- Ground plate of a robotic mower's charging station: the mower drives onto it and parks, and it carries the charging tower.
- Datum: x forward from the parked drive axle, y from the centre line, z from the ground.
- Drive wheels: 200 mm diameter, 48 wide, at y ±152. They arrive from -x and must stand at z 8. The caster, 56 wide, stops at x 258 on z 7.
- Tower: its foot covers x 392 to 490 and y ±152 at z 34.5. Four thread-forming 3.9 screws at (404, ±143) and (400, ±76) reach 10 mm down. Under the foot, near (415, 0), a gate mark stands up to 0.5 proud.
- The mower's nose overhangs to x 401, with its lower edge at z 52.
- Boundary wire, 2.4 to 3.4 mm, arrives at the -x end and must leave under the tower's back at y 0.
- Ground pegs need crossed slots of 22 x 3.
- Mower 8.2 kg; wet grass, sun, frost.
- Footprint within 720 x 500.
- 20,000 a year.

The plate has to be wide, thin and tough in frost, and at 20,000 a year it is an injection moulding in impact-modified PP with a UV stabiliser. It measures 635 x 434 with a 3 mm skin (2.7 under the tower's foot), open below, where 2 mm ribs run both ways and carry the wheels to the ground.

The entry edge starts at about 2.5 mm and climbs 1 in 10 to z 7. Studs 1 mm high on the flat bring the tyres to z 8 and give them grip when wet. On the ramp they stand 1.7 mm.

At the front a hollow seat rises to z 36, still 16 mm under the mower's nose. A recess 1.5 mm deep in it takes the tower's foot with 1 to 1.5 mm of play all round, and the screws in the four bosses below set its place. The pocket for the foot's gate mark is 0.7 mm deep, because 0.5 would leave no room over a full mark. The skin under it is still 2 mm thick.

Six peg seats sink to a 3 mm floor that lies on the soil, so the pegs pull straight against the ground.

The wire enters by a slot in the ramp and runs in a channel 4.4 wide underneath. Staggered nibs make it snake, which holds thin and thick wire without clips.

CAD program (FreeCAD, mm):

```python
"""Dock plate."""

import math
import FreeCAD as App
import Part
from FreeCAD import Vector

UP = Vector(0, 0, 1)
WALL = 3.0
BOSS = 8.2
PILOT = 3.1
PLATE, PLATE_Z, STUD_Z, RAMP_X = [(-137, 217, 14), (498, 217, 14)], 7, 8, -92
PEGS_X, PEG_Y, PEG_SEAT = (-62, 202, 470), 192, (38, 34)
STUD_PITCH, STUDS_FROM, STUDS = (13, 15), (-82, 92), (11, 9)
SEAT, SEAT_Z, TOWER_Z = [(335, 167, 32), (497, 167, 32)], 36, 34.5
TOWER_X = (413, 490)
TOWER_W = 304
FOOT_SCREWS = [(404, 143), (400, 76)]
FOOT_X = 392
WIRE_WAY, WIRE_SLOT_X, WIRE_NIBS_X = 4.4, -96, (-60, 40, 120, 210, 290)        # channel under the plate, for boundary wire of 2.4 to 3.4


def tan(degrees):
    return math.tan(math.radians(degrees))


def both(points):
    """The points and their mirror images across the centre line."""
    return [(x, side * y) for x, y in points for side in (1, -1)]


def outline(corners, grow=0.0, z=0.0):
    """A wire at height z with corners (u, v) or (u, v, radius), its edges moved outward by grow."""
    points = [Vector(c[0], c[1], z) for c in corners]
    way = math.copysign(1, sum((a.x * b.y - a.y * b.x) for a, b in zip(points, points[1:] + points[:1])))
    turns = []
    for k, corner in enumerate(corners):
        a, b = (points[k] - points[k - 1]).normalize(), (points[(k + 1) % len(points)] - points[k]).normalize()
        at = points[k] + (a + b).cross(UP) * (way * grow / (1 + a.dot(b)))
        r = max(corner[2] + grow * way * math.copysign(1, a.cross(b).z), 0.5) if len(corner) > 2 and corner[2] else 0
        half = math.acos(a.dot(b)) / 2
        turns.append((at - a * (r * math.tan(half)), at + (b - a).normalize() * (r * (1 / math.cos(half) - 1)), at + b * (r * math.tan(half))))
    edges = []
    for p, q in zip(turns, turns[1:] + turns[:1]):
        if (p[0] - p[2]).Length > 1e-6:
            edges.append(Part.Arc(*p).toShape())
        edges.append(Part.LineSegment(p[2], q[0]).toShape())
    return Part.Wire(edges)


def plan(half):
    """The corners of a symmetric outline from those of its left half."""
    return half + [(x, -y, r) for x, y, r in reversed(half)]


def oblong(size, r, at=(0, 0)):
    return [(at[0] + i * size[0] / 2, at[1] + j * size[1] / 2, r) for i, j in ((1, 1), (-1, 1), (-1, -1), (1, -1))]


def drafted(corners, z0, z1, draft=1.0, grow=0.0):
    """The outline at height z0, drawn to z1 and narrowing on the way."""
    tip = grow - abs(z1 - z0) * tan(draft)
    return Part.makeLoft([outline(corners, grow, z0), outline(corners, tip, z1)], True, True)


def cone(at, d, z0, z1, draft=0.7):
    """A boss or hole that has the diameter d at its tip z1 and widens toward its root z0."""
    h = abs(z1 - z0)
    return Part.makeCone(d / 2 + h * tan(draft), d / 2, h, Vector(at[0], at[1], z0), Vector(0, 0, math.copysign(1, z1 - z0)))


def cones(points, d, z0, z1, draft=0.7):
    return [cone(p, d, z0, z1, draft) for p in points]


def pilot(at, d, mouth, end):
    """The cored hole of a thread-forming screw, d across where the thread grips."""
    return cone(at, d - 2 * (abs(end - mouth) - 2 * d) * tan(0.6), mouth, end, 0.6)


def pilots(points, d, mouth, end):
    return [pilot(p, d, mouth, end) for p in points]


def rib(a, b, t, z0, z1, draft=0.7):
    """A rib from a to b, t thick at its root z0."""
    length = math.hypot(b[0] - a[0], b[1] - a[1])
    solid = drafted(oblong((length, t), 0, (length / 2, 0)), z0, z1, draft)
    solid.rotate(Vector(0, 0, 0), UP, math.degrees(math.atan2(b[1] - a[1], b[0] - a[0])))
    solid.translate(Vector(a[0], a[1], 0))
    return solid


def across(wire, y0, y1):
    """A side profile, drawn in (x, z), from y0 to y1."""
    face = Part.Face(wire)
    face.rotate(Vector(0, 0, 0), Vector(1, 0, 0), 90)
    face.translate(Vector(0, y0, 0))
    return face.extrude(Vector(0, y1 - y0, 0))


def plate_body(depth):
    """The plate with its entry ramp and the tower's seat, measured depth inside its face."""
    ramp = outline([(PLATE[0][0] - 5, 2), (RAMP_X, PLATE_Z), (520, PLATE_Z), (520, -20), (PLATE[0][0] - 5, -20)], -depth)
    body = drafted(plan(PLATE), 0, PLATE_Z + 1, 8, -depth).common(across(ramp, -250, 250))
    seat = drafted(plan(SEAT), 0, SEAT_Z - depth, 2, -depth - 1)
    seat = seat.makeFillet(4 - depth, [e for e in seat.Edges if e.CenterOfMass.z > SEAT_Z - depth - 0.1])
    pockets = [drafted(oblong(PEG_SEAT, 12, p), PLATE_Z + 1, WALL - depth - 0.01 * bool(depth), 15, depth) for p in both([(x, PEG_Y) for x in PEGS_X])]
    footprint = oblong((200, 400), 0, (FOOT_X + 96, 0)) if depth else plan([(FOOT_X - 1, TOWER_W / 2 + 1.5, 4), (TOWER_X[1] + 1.5, TOWER_W / 2 + 1.5, 24)])
    recess = drafted(footprint, SEAT_Z + 1, TOWER_Z - min(depth, 2.7), 3)
    return body.fuse(seat).removeSplitter().cut(pockets).cut(recess)


pegs = both([(x, PEG_Y) for x in PEGS_X])
grid = [(STUDS_FROM[0] + i * STUD_PITCH[0], STUDS_FROM[1] + j * STUD_PITCH[1]) for i in range(STUDS[0]) for j in range(STUDS[1])]
flat = [(x, y) for x, y in grid if y < PLATE[0][1] - 8 and (abs(x - PEGS_X[0]) > 24 or y < PEG_Y - 23)]
slope = [(RAMP_X - 8 - i * STUD_PITCH[0], STUDS_FROM[1] - 2 + j * (STUD_PITCH[1] - 0.5)) for i in range(3) for j in range(STUDS[1])]
side = WIRE_WAY / 2 + 0.8
plate = plate_body(0).cut(plate_body(WALL))
# Ribs and the tower's bosses underneath
plate = plate.fuse([rib((RAMP_X, y), (SEAT[0][0] + 2.5, y), 2, PLATE_Z - 2, 0, 1) for y in (-152, -115, -60, -20, -side, side, 20, 60, 115, 152)]
                   + [rib((x, -PLATE[0][1] + 2), (x, PLATE[0][1] - 2), 2, PLATE_Z - 2, 0, 1) for x in (RAMP_X + 1, -4, 80, 160, 258, 320)]
                   + cones(both(FOOT_SCREWS), BOSS, TOWER_Z - 1, TOWER_Z - 12)).removeSplitter()
# Cross slots for the ground pegs
plate = plate.cut([Part.Face(outline(oblong(size, 1, p))).extrude(Vector(0, 0, WALL)) for p in pegs for size in ((22, 3), (3, 22))]
                  + pilots(both(FOOT_SCREWS), PILOT, TOWER_Z, TOWER_Z - 12))
# The boundary wire comes in by a slot in the ramp, snakes between nibs under the plate, and leaves under the tower's back
plate = plate.cut([rib((WIRE_SLOT_X - 5, 0), (PLATE[1][0] + 5, 0), WIRE_WAY, 0, PLATE_Z - WALL, 1),
                   rib((PLATE[0][0] - 5, 0), (WIRE_SLOT_X, 0), WIRE_WAY + 0.4, 0, PLATE_Z + 1, 1)])
plate = plate.fuse(cones([(x + 6 * k, (-1) ** k * (WIRE_WAY / 2 + 0.1)) for x in WIRE_NIBS_X for k in range(3)], 2.6, PLATE_Z - 2, 0.5, 1)).removeSplitter()
plate = plate.cut(drafted(oblong((10, 8), 1, (TOWER_X[0] + 2, 0)), TOWER_Z + 1, TOWER_Z - 0.7, 5))   # for the gate mark under the tower's foot, with 0.2 to spare
# Studs that give the wheels grip
plate = plate.fuse(cones(both(flat), 3.6, PLATE_Z - 0.5, STUD_Z, 25)
                   + [cone(p, 4.4, z - 1, z + 1.7, 18) for p in both(slope) for z in [PLATE_Z + (p[0] - RAMP_X) / 10]]).removeSplitter()

result = plate
Part.show(result)
```
